In a servo motor's encoder, this part holds the light detector and the circuit board in place round the turning code disc. Heights are from the motor's rear face, angles as seen from behind.

- Rear face: centring bore 24 H7, 2 deep; M2.5 threads at 23.7 mm radius, at 0° and 180°.
- Turning hub: 15 mm diameter, through the middle.
- Disc: 28.5 mm across, underside at 3.6.
- Detector: 5.6 (radial) x 7 x 1.8 mm, its corners rounded to 0.8 mm, centred at 12.2 mm radius and 210°, its top 0.4 mm under the disc. A flexible strip 5 mm wide leaves it outward.
- Board: underside at 11.6, M2 screws at 17.2 mm radius, at 30°, 150° and 270°, reaching 4.4 mm below it.
- Dust ring: 39.2 mm bore, 41.6 outside, stands on this part.

It must turn at least 1° each way to set the zero. Room inside the cover's gasket: 27 mm radius, but 24.5 mm from 20° to 70° in each quarter. It runs at 100 °C; 50,000 a year.

The detector's gap is only 0.4 mm, so its height and centring decide the part. A380 die casting gives posts, pocket and slots in one shot. Only the seating face and a pilot of 23.98 mm, 1.5 mm long, are turned, and the posts are tapped.

The plate is 3 mm thick, which leaves 0.6 mm under the disc. The detector's pocket has its floor at 1.4 mm: 1.4 + 1.8 + 0.4 makes the disc's 3.6 mm. A channel 5.5 mm wide and 1.2 mm deep leads the strip out beneath the dust ring. The bore of 16 mm clears the hub by 0.5 mm.

Three posts, 8.6 mm high and 4.6 mm thick at the foot, carry the board at 11.6 mm. Their M2 threads are 5.2 mm deep.

The plate is 42 mm across, to carry the dust ring, with two ears for the screws. Their slots let it turn about 1.8° each way on its pilot.

The part in FreeCAD (millimetres):

```python
"""Encoder base."""

import math
import FreeCAD as App
import Part
from FreeCAD import Vector

FRAME = 60
M25_CLEAR = 2.9
CAST_STOCK = 0.5  # on the machined faces of die castings
CAST_DRAFT = 1.5
CORE_DRAFT = 3
REGISTER_D = 24
BASE_D, BASE_T, BASE_BORE, BASE_PILOT_L, BASE_PLAY = 42, 3, 16, 1.5, 0.02
BASE_SCREW_R, BASE_EAR_W, BASE_SLOT_L = 23.7, 8, 1.2
POST_R, POST_D, POST_H, POST_TURNS, POST_THREAD, POST_HOLE = 17.2, 4.6, 8.6, (30, 150, 270), 5.2, 6.4
TRACK_R, TRACK_TURN = 12.2, 210  # where the detector reads the disc
DETECTOR, DETECTOR_PLAY, LINK_W, LINK_DEPTH = (5.6, 7, 1.8), 0.2, 5.5, 1.2
DISC_CLEAR = 0.6
LIGHT_GAP = 0.4
DISC_Z = BASE_T + DISC_CLEAR
DETECTOR_Z = DISC_Z - LIGHT_GAP - DETECTOR[2]
BOARD_Z = BASE_T + POST_H
ORIGIN = Vector(0, 0, 0)
Z_AXIS = Vector(0, 0, 1)


def tan(degrees):
    return math.tan(math.radians(degrees))


def polar(radius, degrees):
    return radius * math.cos(math.radians(degrees)), radius * math.sin(math.radians(degrees))


BASE_SCREWS = [(BASE_SCREW_R, 0), (-BASE_SCREW_R, 0)]
POSTS = [polar(POST_R, turn) for turn in POST_TURNS]


def half_section(*corners):
    """Half the section of a round piece, from its (radius, z) corners."""
    points = [Vector(r, 0, z) for r, z in corners]
    return Part.Face(Part.makePolygon(points + points[:1]))


def outline(arcs, z, grow=0):
    """A closed wire of (x, y, radius, start, end) arcs, joined by straight lines; clockwise arcs are hollow."""
    curves = []
    for x, y, radius, start, end in arcs:
        r = radius + grow if end > start else radius - grow
        points = []
        for turn in (start, (start + end) / 2, end):
            dx, dy = polar(r, turn)
            points.append(Vector(x + dx, y + dy, z))
        curves.append(points)
    edges = []
    for i, points in enumerate(curves):
        edges.append(Part.Arc(*points).toShape())
        following = curves[(i + 1) % len(curves)][0]
        if points[2].distanceToPoint(following) > 1e-6:
            edges.append(Part.LineSegment(points[2], following).toShape())
    return Part.Wire(edges)


def rectangle(x1, x2, width, z):
    y = width / 2
    return Part.makePolygon([Vector(x1, -y, z), Vector(x2, -y, z), Vector(x2, y, z), Vector(x1, y, z), Vector(x1, -y, z)])


def drafted(arcs, z, length, angle):
    """A prism on the outline that narrows by a mould's draft; with a negative angle it widens."""
    return Part.makeLoft([outline(arcs, z), outline(arcs, z + length, -length * tan(angle))], True, True)


def base_plan():
    """The round base with its two ears, as arcs."""
    corner, blend = 2.5, 1
    x = BASE_SCREW_R + 3 - corner
    y = BASE_EAR_W / 2 - corner
    blend_y = BASE_EAR_W / 2 + blend
    blend_x = math.sqrt((BASE_D / 2 + blend) ** 2 - blend_y ** 2)
    a = math.degrees(math.atan2(blend_y, blend_x))
    return [
        (x, -y, corner, -90, 0),
        (x, y, corner, 0, 90),
        (blend_x, blend_y, blend, 270, 180 + a),
        (0, 0, BASE_D / 2, a, 180 - a),
        (-blend_x, blend_y, blend, 360 - a, 270),
        (-x, y, corner, 90, 180),
        (-x, -y, corner, 180, 270),
        (-blend_x, -blend_y, blend, 90, a),
        (0, 0, BASE_D / 2, 180 + a, 360 - a),
        (blend_x, -blend_y, blend, 180 - a, 90),
    ]


def base_casting():
    """As it leaves the die, which parts at the face toward the motor."""
    s = CAST_STOCK
    casting = drafted(base_plan(), -s, BASE_T + s, 2 * CAST_DRAFT)
    solids = [Part.makeCone(REGISTER_D / 2 + s - 0.05, REGISTER_D / 2 + s + 0.05, BASE_PILOT_L, Vector(0, 0, -s - BASE_PILOT_L))]
    for x, y in POSTS:
        solids.append(Part.makeCone(POST_D / 2, POST_D / 2 - POST_H * tan(CAST_DRAFT + 0.5), POST_H, Vector(x, y, BASE_T)))
    casting = casting.multiFuse(solids).removeSplitter()

    bore = Part.makeCone(BASE_BORE / 2, BASE_BORE / 2 + 0.35, BASE_T + BASE_PILOT_L + s, Vector(0, 0, -BASE_PILOT_L - s))
    casting = casting.cut(bore)

    # the detector's pocket
    r = 0.8
    x = (DETECTOR[0] + DETECTOR_PLAY) / 2 - r
    y = (DETECTOR[1] + DETECTOR_PLAY) / 2 - r
    corners = [
        (TRACK_R + x, -y, r, -90, 0),
        (TRACK_R + x, y, r, 0, 90),
        (TRACK_R - x, y, r, 90, 180),
        (TRACK_R - x, -y, r, 180, 270),
    ]
    pocket = drafted(corners, DETECTOR_Z, BASE_T - DETECTOR_Z, -2 * CORE_DRAFT)
    pocket.rotate(ORIGIN, Z_AXIS, TRACK_TURN)
    casting = casting.cut(pocket)

    # the way out for its flexible link
    grow = LINK_DEPTH * tan(3 * CORE_DRAFT)
    end = TRACK_R + BASE_D / 2
    channel = Part.makeLoft([
        rectangle(TRACK_R, end, LINK_W, BASE_T - LINK_DEPTH),
        rectangle(TRACK_R - grow, end + grow, LINK_W + 2 * grow, BASE_T),
    ], True, True)
    channel.rotate(ORIGIN, Z_AXIS, TRACK_TURN)
    casting = casting.cut(channel)

    # slots, to set the zero
    r = (M25_CLEAR - 0.2) / 2
    for x, y in BASE_SCREWS:
        ends = [(x, y + BASE_SLOT_L / 2, r, 0, 180), (x, y - BASE_SLOT_L / 2, r, 180, 360)]
        casting = casting.cut(drafted(ends, -s, BASE_T + s, -2 * CORE_DRAFT))
    return casting


def base_pilot_corners():
    r = (REGISTER_D - BASE_PLAY) / 2
    return [(r - 0.3, -BASE_PILOT_L), (r, 0.3 - BASE_PILOT_L), (r, 0)]


base = base_casting()
section = half_section((0, -BASE_PILOT_L), *base_pilot_corners(), (FRAME, 0), (FRAME, -BASE_T), (0, -BASE_T))
base = base.cut(section.revolve(ORIGIN, Z_AXIS, 360))
for x, y in POSTS:  # M2
    base = base.cut(Part.makeCylinder(2 / 2, POST_THREAD, Vector(x, y, BOARD_Z - POST_THREAD)))
    base = base.cut(Part.makeCylinder(1.6 / 2, POST_HOLE, Vector(x, y, BOARD_Z - POST_HOLE)))

result = base
Part.show(result)
```
